A red tongue should hang from the plush puppy's mouth and flap a little as it walks. It is held only by the seam between muzzle and lower jaw.

Datum is a line across the top of the jaw, 3 mm in front of the cheeks at the back of the mouth, y forward. The gap between muzzle and jaw is 2.2 mm high. The jaw is 42 mm wide. Its top is level to about y 4, falls by 1.4 mm to y 9 and by 3 mm to its front at y 11.5. Above the tongue the muzzle reaches out to y 25.5. The tongue must pass over this lip without being pushed up, then hang down in front of the chin far enough to be seen from above. It will be tugged, and must stay on under 90 N. No stiff edges or threads that fray into a child's mouth. 200,000 a year.

Felt doesn't fray when cut, so the edge needs no hem. I take it 2 mm thick, which fills the 2.2 mm gap, and die-cut it in one piece.

The root is 34 mm wide, for a long line of stitches within the 42 mm jaw. They run across it at y 3, where it is still 32.5 mm wide, with 3 mm of felt behind them: along the back edge at y 0 they would tear out. Whether they hold 90 N has to be tested. It tapers to 25 mm at y 8, where the tongue leaves the mouth.

There the felt is set over a form to droop 68 degrees on a 16 mm radius. With so large a radius it has dropped only 0.4 mm at the jaw's front, where the lip has fallen by 3, so it passes over freely.

Below the bend hangs a 24 mm tip with corners of 12 mm radius, almost a half circle. It ends at y 34, 8 mm in front of the muzzle, so it is seen from above.

The part in FreeCAD (millimetres):

```python
"""Tongue."""

import math
import FreeCAD as App
import Part
from FreeCAD import Vector

FELT = 2
MOUTH_WIDTH, MOUTH_DEPTH, TONGUE_WIDTH, TONGUE_TIP, TONGUE_RADIUS, TONGUE_DROOP = 34, 8, 25, 24, 16, 68

MOUTH = [(-MOUTH_WIDTH / 2, 0), (MOUTH_WIDTH / 2, 0), (MOUTH_WIDTH / 2, 2), (TONGUE_WIDTH / 2, MOUTH_DEPTH), (-TONGUE_WIDTH / 2, MOUTH_DEPTH), (-MOUTH_WIDTH / 2, 2)]  # sewn across at y 3, not along the back edge
thickness = FELT


def tab(width, length, radius):
    """A face with its far corners rounded, centred on x and starting at y 0."""
    x, y = width / 2, length
    side, end = x - radius, y - radius
    diagonal = radius * math.sqrt(0.5)
    return Part.Face(Part.Wire([
        Part.makeLine(Vector(-x, 0, 0), Vector(x, 0, 0)),
        Part.makeLine(Vector(x, 0, 0), Vector(x, end, 0)),
        Part.Arc(Vector(x, end, 0), Vector(side + diagonal, end + diagonal, 0), Vector(side, y, 0)).toShape(),
        Part.makeLine(Vector(side, y, 0), Vector(-side, y, 0)),
        Part.Arc(Vector(-side, y, 0), Vector(-side - diagonal, end + diagonal, 0), Vector(-x, end, 0)).toShape(),
        Part.makeLine(Vector(-x, end, 0), Vector(-x, 0, 0)),
    ]))


points = [Vector(x, y, 0) for x, y in MOUTH]
base = Part.Face(Part.makePolygon(points + points[:1])).extrude(Vector(0, 0, thickness))

# The tongue droops about a hinge line below the front edge of the mouth
hinge = Vector(0, MOUTH_DEPTH, -TONGUE_RADIUS)

edge = Part.Face(Part.makePolygon([
    Vector(-TONGUE_WIDTH / 2, MOUTH_DEPTH, 0),
    Vector(TONGUE_WIDTH / 2, MOUTH_DEPTH, 0),
    Vector(TONGUE_WIDTH / 2, MOUTH_DEPTH, thickness),
    Vector(-TONGUE_WIDTH / 2, MOUTH_DEPTH, thickness),
    Vector(-TONGUE_WIDTH / 2, MOUTH_DEPTH, 0),
]))
bend = edge.revolve(hinge, Vector(-1, 0, 0), TONGUE_DROOP)

flap = tab(TONGUE_WIDTH, TONGUE_TIP, TONGUE_WIDTH / 2 - 0.5).extrude(Vector(0, 0, thickness))
flap = flap.translated(Vector(0, MOUTH_DEPTH, 0)).rotated(hinge, Vector(-1, 0, 0), TONGUE_DROOP)

result = base.multiFuse([bend, flap]).removeSplitter()
Part.show(result)
```
